- Last piece of a boat's water-jet pump: it speeds 10 litres a second up to 8 m/s.
- Datum: the rear face of the vane ring ahead of it; distances run aft, in mm.
- Vane ring: passage 60 across; spigot 64.94 across, 3 long, ending at the datum. Its hub tapers to 7 across at 16.
- Four M4 screws on a 73 circle, at 45° to the vertical, pull everything forward onto the pump.
- A thin plate with a 64.4 hole slips over the nozzle from astern and lies under the screw heads.
- The stern's fender ends at 36; the nozzle should not stand out beyond it.
- Pressure: 0.4 bar.
- Silt, brackish water, knocks.
- 200 a year.

Flow and speed set the outlet: 0.010 / 8 = 0.00125 m², or 40 mm across. The bore narrows from 60 to 40 mm over 28 mm, then runs straight for 6 mm to guide the jet. The end is at 34 mm, inside the fender.

Everything but the screw holes is round, so it is turned from 6061-T6 bar. Flange, register and bore are cut in one chucking and share an axis. A 65 mm register, 2 mm deep, centres the nozzle on the vane ring's spigot, and the step behind it seats on the ring's face.

The flange is 82 mm across and 4 mm thick, with four 4.5 mm holes. Behind it the body starts at 64 mm, so the plate slips over with 0.2 mm all round.

Pressure asks little: 0.04 MPa on the narrowing, 1,570 mm², is 63 N, or 16 N a screw. The wall, 2 mm round the outlet, is there for knocks. Hard anodising resists silt.

The model, in build123d:

```python
"""Nozzle. z runs aft, and the brief's datum, the vane ring's rear face, is at z = 28."""

import math
from build123d import *

def polar(r, degrees):
    return r * math.cos(math.radians(degrees)), r * math.sin(math.radians(degrees))


FLANGE_D = 82
FLANGE_PCD = 73
REGISTER_D = 65
REGISTER_DEPTH = 2
FLANGE_SCREWS = [polar(FLANGE_PCD / 2, 45 + 90 * k) for k in range(4)]
PUMP_BORE = 60
VANE_RING_Z = (-REGISTER_DEPTH, 28)
NOZZLE_D, NOZZLE_WALL, NOZZLE_FLANGE_T, NOZZLE_Z = 40, 2, 4, (VANE_RING_Z[1] - REGISTER_DEPTH, 62)


def turned(*profile):
    """The solid of revolution about z of a profile of (radius, z)."""
    with BuildPart(mode=Mode.PRIVATE) as body:
        with BuildSketch(Plane.XZ) as half:
            Polygon(*profile, align=None)
        revolve(half.sketch, Axis.Z)
    return body.part


NOZZLE_SEAT_Z = NOZZLE_Z[0] + NOZZLE_FLANGE_T
NOZZLE_OUTSIDE = [(FLANGE_D / 2, NOZZLE_Z[0]), (FLANGE_D / 2, NOZZLE_SEAT_Z), (PUMP_BORE / 2 + NOZZLE_WALL, NOZZLE_SEAT_Z),
                  (NOZZLE_D / 2 + NOZZLE_WALL, NOZZLE_Z[1] - 5), (NOZZLE_D / 2 + NOZZLE_WALL, NOZZLE_Z[1] - 0.5), (NOZZLE_D / 2 + NOZZLE_WALL - 0.5, NOZZLE_Z[1])]
NOZZLE_INSIDE = [(REGISTER_D / 2 + 0.4, NOZZLE_Z[0]), (REGISTER_D / 2, NOZZLE_Z[0] + 0.4), (REGISTER_D / 2, VANE_RING_Z[1]), (PUMP_BORE / 2, VANE_RING_Z[1]),
                 (NOZZLE_D / 2, NOZZLE_Z[1] - 6), (NOZZLE_D / 2, NOZZLE_Z[1])]

with BuildPart() as nozzle:
    add(turned(*NOZZLE_OUTSIDE, *NOZZLE_INSIDE[::-1]))
    with Locations(*FLANGE_SCREWS):
        Hole(2.25)

result = nozzle.part
```
